A thin plastic ring stands on the steel deck of a pool robot, and is held to it from inside at four points. This part makes the corner at each point.

- Deck: a 4.5 mm hole, 181 mm from the ring's centre. An M4 screw comes up through it and reaches 8 mm above the deck.
- Ring: its inner face is 201.7 mm from the centre at 7.5 mm above the deck, and leans in by 3 degrees. An M4 screw enters there, square to the face, and reaches 9.6 mm in.
- Room: 18 mm of height under the ring's ledge, and inward to 160 mm from the centre.
- Load: allow 50 N upward on the ring at any one point.
- Under chlorinated water all its life.
- Quantity: 800 a year.

Two threads at nearly a right angle in a small lump: a piece of 15 mm square acetal bar does this with two saw cuts and a drilling jig, and cannot rust.

The block is 28 mm long. Its outer end is sawn 3 degrees off square, so it leans with the ring's wall. The end is flat and the wall is round, so the wall bears on the end's two upright edges, with a gap of 7.5² / (2 x 201.7) = 0.14 mm midway between them. The screw can bend the wall by no more than that as it draws up. The ring's thread starts at mid-height, 7.5 mm up, and is tilted by the same 3 degrees. It is 11 mm deep, and its core hole stops about 5 mm short of the deck screw's hole, so the screws can't meet.

The deck screw's thread goes right through, 20.6 mm from the outer end. A lift of 50 N there tips the block about its inner end and pulls the screw with 50 x 28 / 7.4 = 190 N. Over 8 mm of M4 thread in acetal that is about 4 MPa.

CAD program (build123d, mm):

```python
"""Rim block. Origin: the middle of the end that bears on the rim's inside."""

import math
from build123d import *

DECK_Z = 137
PITCH = {3: 0.5, 4: 0.7, 5: 0.8, 6: 1.0}
TAP_DRILL = {3: 2.5, 4: 3.3, 5: 4.2, 6: 5.0}
RIM_R = 204.5
RIM_DRAFT = 3
RIM_WALL = 2.4  # formed from 4 mm sheet
BLOCK_L, BLOCK_W, BLOCK_SCREW_R = 28, 15, 181


def outline(points):
    """A face through (x, y) corners; a third number rounds that corner."""
    with BuildSketch(mode=Mode.PRIVATE) as shape:
        with BuildLine():
            Polyline(*[p[:2] for p in points], close=True)
        make_face()
        for x, y, *radius in points:
            if radius and radius[0] > 0:
                fillet(shape.vertices().sort_by_distance((x, y, 0))[0], radius[0])
    return shape.sketch


def bore(d, depth, at=(0, 0, 0), along=(0, 0, 1)):
    """A hole that starts at a point and runs along a direction."""
    add(Solid.make_cylinder(d / 2, depth, Plane(at, z_dir=along)), mode=Mode.SUBTRACT)


def tapped(size, depth, at, along):
    """A blind metric thread, with its core hole drilled three pitches further."""
    bore(size, depth, at, along)
    bore(TAP_DRILL[size], depth + 3 * PITCH[size], at, along)


def rim_radius(z):
    return RIM_R - (z - DECK_Z) * math.tan(math.radians(RIM_DRAFT))


BLOCK_R = rim_radius(DECK_Z + BLOCK_W / 2) - RIM_WALL - 0.15

slant = math.tan(math.radians(RIM_DRAFT))
with BuildPart() as part:
    with BuildSketch(Plane.XZ):
        add(outline([(-BLOCK_L, -BLOCK_W / 2), (slant * BLOCK_W / 2, -BLOCK_W / 2), (-slant * BLOCK_W / 2, BLOCK_W / 2), (-BLOCK_L, BLOCK_W / 2)]))
    extrude(amount=BLOCK_W / 2, both=True)
    tapped(4, 12, (1, 0, slant * (BLOCK_R + 1 - rim_radius(DECK_Z + BLOCK_W / 2))), (-1, 0, -slant))
    bore(4, BLOCK_W, (BLOCK_SCREW_R - BLOCK_R, 0, -BLOCK_W / 2))

result = part.part
```
